Five robot hands a year each need an adapter to a small arm, and the hand must come off without disturbing the arm's bolts.
- Arm side: ISO 9409-1-31.5-4-M5. Four M5 screws on a 31.5 mm circle at 45°, a 20 mm centring recess and a 5 mm dowel on the same circle.
- Hand side: two upright plastic plates, 4 mm thick, with 40 mm between their inner faces. They end 0.2 mm short of the arm's face.
- Each plate is held by two shoulder screws driven from outside: shoulder 4 × 6 mm, thread M3 × 7 mm. They stand 16.5 mm above and below the centre, 5.2 mm from the arm's face.
- The screws must locate the hand and must not crush the plates.
- Load: 1.6 N m of bending and 10 N of weight.
- Keep it light.

The threads in the sides are small and are used each time the hand comes off, so I choose aluminium 6061-T6 over plastic. At five pieces a year it is milled from bar.

The body is 41 × 40 mm and 8.5 mm thick, and fills the gap between the plates. A 19.98 mm spigot, 2.5 mm high, centres it on the arm. The M5 screws go in from the hand side first; then the plates slide over the flange.

Each side hole starts with a 4 mm seat, 2 mm deep. The 6 mm shoulder bottoms there just as its head meets the 4 mm plate, so tightening can't crush the plastic. Over 33 mm the bending puts 1.6 / 0.033 / 2 = 24 N on each screw. A 17 mm bore takes out weight and leaves 1.5 mm of wall in the spigot.

The part in CadQuery (millimetres):

```python
"""Flange. The origin is the centre of its hand side: z points to the arm, whose face lies at z = 8.5, and x points up."""

import cadquery as cq

LEAD_IN = 0.4
M3 = (3, 0.5, 2.5, 8, 9)
M5_CLEAR = 5.5
BLOCK_W = 40
RAIL_T = 4
FLANGE_T = 8.5
FLANGE_H = 41
FLANGE_R = 1
FLANGE_BORE = 17
FIT_D = 4
FIT_L = 6
FIT_X = 3.3
FIT_Z = 16.5
FIT_SEAT = FIT_L - RAIL_T
FLANGE_PCD, SPIGOT_D, SPIGOT_H, DOWEL = 31.5, 19.98, 2.5, 5  # robot flange ISO 9409-1-31.5-4-M5


def side_holes(d, deep):
    return (
        cq.Workplane("XZ", origin=(0, BLOCK_W / 2, FIT_X))
        .pushPoints([(-FIT_Z, 0), (FIT_Z, 0)])
        .circle(d / 2)
        .extrude(deep)
    )


flange = (
    cq.Workplane("XY")
    .rect(FLANGE_H, BLOCK_W)
    .extrude(FLANGE_T)
    .edges("|Z")
    .fillet(FLANGE_R)
    .union(cq.Workplane("XY").circle(SPIGOT_D / 2).extrude(FLANGE_T + SPIGOT_H))
    .faces(">Z")
    .edges()
    .chamfer(LEAD_IN)
)

flange = (
    flange.faces(">Z")
    .workplane(origin=(0, 0, 0))
    .hole(FLANGE_BORE)
    .polarArray(FLANGE_PCD / 2, 45, 360, 4)
    .hole(M5_CLEAR)
    .pushPoints([(FLANGE_PCD / 2, 0)])
    .hole(DOWEL)
)

major, _, core, thread_deep, deep = M3
for d, depth in ((FIT_D, FIT_SEAT), (major, FIT_SEAT + thread_deep), (core, FIT_SEAT + deep)):
    holes = side_holes(d, depth)
    flange = flange.cut(holes).cut(holes.mirror("XZ"))

result = flange
```
